- Carries the end of a hose at a robot's wrist, and keeps the fixed half of a rotary union from turning.
- Datum: the wrist's last axis, z 0 at the rear of the reducer's flange.
- Reducer flange: Ø160, 24 mm long. It doesn't turn with the tool, and it may not be drilled.
- Hose clamp: stands on a face at x −124, looking along −x. M6 screws at y ±45, z 12.5; foot 106 × 24 mm.
- Union: held by one M6 screw at x 106, y 0, parallel to the axis, over a 20 mm spacer.
- Loads: pull of the moving hose, and the union's drag.
- Must come off for service without opening the reducer: forward, over the tool flange of Ø160, once the gripper and the union are off.
- 300 a year.

The reducer can't be drilled, so the piece grips it by friction: a split ring with one pinch screw. With the gripper and the union off, loosening that screw lets it slide off over the tool flange for service.

I cut the outline from 25 mm plate of 6061, light enough for the wrist. The thickness matches the 24 mm foot of the hose clamp. Plasma cutting leaves a rough hole, which is then bored to 160.1 mm, 0.1 over the flange. The ring is 184 mm outside, so its wall is 12 mm.

An arm 108 mm wide reaches to x −124 for the hose clamp, with M6 threads in its end. Opposite, a 28 mm ear carries the union's M6 thread. A lug at +y is slit 6 mm wide and pinched by an M8 screw 96 mm from the axis; one half has the clearance hole, the other the thread. On the bare lug the screw's 13 mm head would overlap the 3 mm fillet at the root by 1.6 mm and couldn't sit flat, so it has a spot face 15 mm across and 0.5 mm deep. All three arms belong to the one plate, so nothing can shift between hose and union.

The part in CadQuery (millimetres):

```python
"""Hose collar."""

import cadquery as cq

PITCH = {6: 1}
CLEAR = {8: 9}
CASE_OD = 160
COLLAR_D, COLLAR_T, COLLAR_ARM, COLLAR_EAR, COLLAR_SLIT = 184, 25, (124, 108), 106, 6
COLLAR_BORE, COLLAR_LUG, COLLAR_SCREW = CASE_OD + 0.1, (48, 108), 96
COLLAR_SEAT = (15, 0.5)  # spot face that takes the lug's root fillet away from under the pinch screw's head: diameter, depth
CLAMP_BORE = 54


def hose_collar_blank():
    arm = cq.Workplane("XY").box(*COLLAR_ARM, COLLAR_T, centered=(False, True, False)).translate((-COLLAR_ARM[0], 0, 0))
    lug = cq.Workplane("XY").box(*COLLAR_LUG, COLLAR_T, centered=(True, False, False))
    ear = cq.Workplane("XY").box(COLLAR_EAR + 12, 28, COLLAR_T, centered=(False, True, False))
    return (
        cq.Workplane("XY")
        .circle(COLLAR_D / 2)
        .extrude(COLLAR_T)
        .union(arm)
        .union(lug)
        .union(ear)
        .edges("|Z")
        .fillet(3)
    )


def clamp_screw_hole(y, size=6, depth=14):
    """A blind tapped hole in the end of the arm, with its drill point."""
    core, end = size - PITCH[size], depth + 3 * PITCH[size]
    return (
        cq.Workplane("XY", origin=(-COLLAR_ARM[0], y, COLLAR_T / 2))
        .polyline([(0, 0), (0, size / 2), (depth, size / 2), (depth, core / 2), (end, core / 2), (end + 0.3 * core, 0)])
        .close()
        .revolve(360, (0, 0), (1, 0))
    )


collar = hose_collar_blank()
collar = collar.cut(cq.Workplane("XY").circle(COLLAR_BORE / 2).extrude(COLLAR_T))
collar = collar.cut(cq.Workplane("XY").box(COLLAR_SLIT, COLLAR_LUG[1], COLLAR_T, centered=(True, False, False)))

# torque stay
collar = collar.cut(cq.Workplane("XY", origin=(COLLAR_EAR, 0, 0)).circle(6 / 2).extrude(COLLAR_T))

# clamp screws
for y in (-(CLAMP_BORE / 2 + 18), CLAMP_BORE / 2 + 18):
    collar = collar.cut(clamp_screw_hole(y))

# pinch screw, its seat and its thread
seat = cq.Workplane("YZ", origin=(COLLAR_SEAT[1] - COLLAR_LUG[0] / 2, COLLAR_SCREW, COLLAR_T / 2))
collar = collar.cut(seat.circle(CLEAR[8] / 2).extrude(COLLAR_LUG[0] / 2 - 1))
collar = collar.cut(
    cq.Workplane("YZ", origin=(COLLAR_LUG[0] / 2, COLLAR_SCREW, COLLAR_T / 2))
    .circle(8 / 2)
    .extrude(-COLLAR_LUG[0] / 2)
)
collar = collar.cut(seat.circle(COLLAR_SEAT[0] / 2).extrude(-4))

result = collar
```
